Our robot's roof is a thin formed canopy over a stiff aluminium plate, and people lean on its front: 500 N downward. I need a support that carries this from canopy to plate.

Measure from the scanner's axis, negative toward the nose. The plate's top is 1,126 mm above the ground. The plate is 272 mm wide and reaches to −146, with 70 mm front corners. The canopy's inner face is domed: some 22 mm above the plate near the plate's front corners, rising to about 38 mm at 76 mm from the axis. A round collar of 136 mm diameter surrounds the scanner. Behind +100 mm the room belongs to masts and cables.

Two M5 screws come up through the plate at ±62 across and −107 along, and hold the canopy down. The support stays with the canopy when that is lifted off. 60 a year, one each.

The load may land anywhere on the front, so the support follows the plate's rim: an upright band 8 mm wide, set 4 mm in from the edge, round the nose and back along both sides to +90. There its ends turn inward, which keeps the long sides from folding over. Two spokes of the same width run from the band toward the scanner and stop 76 mm from its axis, 8 mm clear of the collar. They hold up the middle of the dome.

The foot is flat, and the top follows the canopy's inner face less 0.15 mm for adhesive. So the height changes all along, which suits printing in PA12 and no mould at this number. Even if only 50 mm of band takes the 500 N, it is pressed with 1.25 MPa.

Two 16 mm bosses on the spokes have 6 mm holes, 13 deep, for M5 heat-set inserts.

CAD program (CadQuery, mm):

```python
"""Nose bow."""

import math
import cadquery as cq

SIDES = (1, -1)
WALL = 3
BOND = 0.15
EAVE_Z = 1146
CROWN_ROWS = ((1100, 250, 266, 400, 7, 5.5), (1128, 196, 209, 315, 7, 5.5), (EAVE_Z, 153, 163, 246, 7, 5.5), (1157, 121, 129, 192, 5, 4.5), (1166, 81, 86, 124, 3.5, 3), (1172, 30, 32, 42, 2, 2))
CROWN_SLANT = 1.06  # the wall measured upright, on the crown's slope
INSERT_D = 6
INSERT_L = 8
PLATE_Z = 1116
PLATE_T = 10
PLATE_HALF, PLATE_NOSE, PLATE_TAIL = 136, (146, 70), (228, 90)  # reach from the lidar's axis, corner
BOW_INSET, BOW_T, BOW_BOSS_D, BOW_RETURN_X = 4, 8, 16, 80  # the ends of each band turn inward, up to this line
BOWS = {-1: (30, 124, 76, 90), 1: (24, 165, 76, 176)}  # nose and tail: the spokes' angle, the reach of their screws and of their inner ends, where the band ends
BOW_SCREWS = {end: [(side * reach * math.sin(math.radians(angle)), end * reach * math.cos(math.radians(angle))) for side in SIDES] for end, (angle, reach, *_) in BOWS.items()}


def skin_point(row, z, turn):
    """A point of a row's outline, set at a height; turn runs from the tail over the left flank."""
    _, half, nose, tail, nose_n, tail_n = row
    across, along = math.sin(turn), math.cos(turn)
    reach, n = (tail, tail_n) if along > 0 else (nose, nose_n)
    r = 1 / max(abs(across), abs(along))
    for _ in range(20):
        r -= ((r * across) ** 2 + abs(r * along) ** n - 1) / (2 * r * across**2 + n * abs(r * along) ** n / r)
    return cq.Vector(half * r * across, reach * r * along, z)


def ring(row, z, count=48):
    """The closed outline of a row, set at a height."""
    points = [skin_point(row, z, math.tau * (k / count - 0.25)) for k in range(count)]
    return cq.Wire.assembleEdges([cq.Edge.makeSpline(points, periodic=True, parameters=list(range(count + 1)))])


def stacked(rows, drop=0):
    """A loft through its rows."""
    return cq.Workplane(obj=cq.Solid.makeLoft([ring(row, row[0] - drop) for row in rows]))


end = -1

foot, (spoke_angle, _, spoke_start, band_end) = PLATE_Z + PLATE_T, BOWS[end]
height = CROWN_ROWS[-1][0] - foot
base = cq.Workplane("XY", origin=(0, 0, foot))


def plate_outline(inset=0):
    """The plate's outline, inset and raised from the foot to the top of the crown."""
    return (
        base.center(0, (PLATE_TAIL[0] - PLATE_NOSE[0]) / 2)
        .rect(2 * (PLATE_HALF - inset), PLATE_NOSE[0] + PLATE_TAIL[0] - 2 * inset)
        .extrude(height)
        .edges("|Z and <Y")
        .fillet(PLATE_NOSE[1] - inset)
        .edges("|Z and >Y")
        .fillet(PLATE_TAIL[1] - inset)
    )


def spoke(side, width, start=0):
    """A bar that points from the lidar's axis to a corner of the nose or tail."""
    return (
        base.center(start + PLATE_TAIL[0] / 2, 0)
        .rect(PLATE_TAIL[0], width)
        .extrude(height)
        .rotate((0, 0, 0), (0, 0, 1), 90 * end + side * spoke_angle)
    )


returns = (
    base.pushPoints([(side * (PLATE_HALF + BOW_RETURN_X) / 2, band_end + end * BOW_T / 2) for side in SIDES])
    .rect(PLATE_HALF - BOW_RETURN_X, BOW_T)
    .extrude(height)
)
beyond = base.center(0, band_end - end * PLATE_TAIL[0]).rect(3 * PLATE_HALF, 2 * PLATE_TAIL[0]).extrude(height)
inside = plate_outline(BOW_INSET + 1)

bow = plate_outline(BOW_INSET).cut(plate_outline(BOW_INSET + BOW_T)).cut(beyond)
for bar in [spoke(side, BOW_T, spoke_start) for side in SIDES] + [returns]:
    bow = bow.union(bar.intersect(inside))
bow = bow.union(base.pushPoints(BOW_SCREWS[end]).circle(BOW_BOSS_D / 2).extrude(height))
bow = bow.intersect(stacked(CROWN_ROWS, drop=WALL * CROWN_SLANT + BOND))
bow = bow.cut(base.pushPoints(BOW_SCREWS[end]).circle(INSERT_D / 2).extrude(INSERT_L + 5))

result = bow
```
